Needed: 4,000 a year of the piece that ends a robot's forearm tube and plugs into the first wrist housing. Its inner end face, in the housing, is z = 0; the tube lies toward +z.

1. The housing's collar has a 65 mm bore from z = 0 to 10.5. Six countersunk M3×10 screws pass in radially at z = 4.6, every 60° from 30°. Their tips reach radius 26.6.
2. At 0° the collar has a slot 3.02 mm wide, open toward the tube, for a key at z = 7.8. The key may reach radius 34.5.
3. The tube is 75 mm across. It starts at z = 8.5 and is bored to 70.6 mm as far as z = 28.8, where the bore has a floor. A keyway 3.04 mm wide, at 180°, reaches radius 36.3.
4. The collar's 69.4 mm nose enters the tube as far as z = 10.5.
5. Twist: 28 N m. Two wire pairs with plugs pass through a 45 mm way.

Two bores of different size have to be joined in line and at a set angle, so this is a stepped sleeve, turned from 6061-T6 and cross-drilled in a jig.

The wrist end is 64.96 mm across, a sliding fit in the collar. Its bore is 52 mm, which leaves a 6.5 mm wall. The M3 screws get almost 6 mm of thread there, and their tips stay out of the wires' way.

The step to 70.5 mm lies at z = 10.8, so the collar's nose clears it by 0.3 mm. The larger end runs to the floor of the tube's bore, which sets the forearm's length without a gauge. Its wall is 4 mm. The bond carries 28,000 / (2π × 35.25² × 17.4) = 0.2 MPa.

Two 2.97 mm holes take pressed 3 mm dowels, one for each slot. The wrist's dowel sees at most 28,000 / 32.5 = 862 N, or 122 MPa in shear, which suits a hardened pin.

The part in OpenSCAD (millimetres):

```openscad
// Tube spigot.

$fn = 192;

SLIP = 0.02;  // off a shaft's radius, where it slides in or is bonded
SPIGOT_PLAY = 0.05;
LEAD = 0.4;  // lead-in chamfers

// the radial dowel that clocks a wrist seam or a tube's end
KEY_LENGTH = 6;
KEY_SEAT = 2.97;

SMALL_BAND = 7.5;

COLLAR_BORE_R = 32.5;
COLLAR_SINK = 1;
COLLAR_SCREWS = 6;
COLLAR_AT = 3.6;
COLLAR_KEY = 6.8;
COLLAR_KEY_R = 34.4;

LOWER_R = 37.5;

// the tubes' ends are bonded into bored seats, and clocked by one keyway
BOND = 18;
BORED_WALL = 2.2;
KEYED_WALL = 1.2;
SPIGOT_IN = 2.3;

spigot_step = COLLAR_SINK + SMALL_BAND + SPIGOT_IN;


// A plain hole, down the -z of its place.
module hole(d, depth) {
    translate([0, 0, -depth])
        cylinder(d = d, h = depth);
}

// Puts a hole at radius r, with its z pointing outward.
module radial_place(r, z, angle = 0) {
    rotate([0, 0, angle])
        translate([r, 0, z])
            rotate([0, 90, 0])
                children();
}

// Round a screwed seam
module screw_holes() {
    for (k = [0 : COLLAR_SCREWS - 1])
        radial_place(COLLAR_BORE_R, COLLAR_SINK + COLLAR_AT, (k + 0.5) * 360 / COLLAR_SCREWS)
            hole(3, 8);
}

// For the wrist's collar, and for the tube.
module spigot_keys() {
    radial_place(COLLAR_KEY_R, COLLAR_SINK + COLLAR_KEY)
        hole(KEY_SEAT, KEY_LENGTH);
    radial_place(LOWER_R - KEYED_WALL - 0.1, spigot_step + BOND / 2, 180)
        hole(KEY_SEAT, KEY_LENGTH);
}

// It goes in until it meets the floor of the tube's seat
module tube_spigot_outline() {
    r = COLLAR_BORE_R - SLIP;
    bond = LOWER_R - BORED_WALL - SPIGOT_PLAY;
    top = spigot_step + BOND;
    polygon([
        // outside, upward
        [r - LEAD, 0],
        [r, LEAD],
        [r, spigot_step],
        [bond, spigot_step],
        [bond, top - 0.6],
        [bond - 0.3, top],
        // bore, downward
        [bond - 4, top],
        [bond - 4, spigot_step + 5],
        [26, spigot_step - 1],
        [26, 0]
    ]);
}


difference() {
    rotate_extrude()
        tube_spigot_outline();
    screw_holes();
    spigot_keys();
}
```
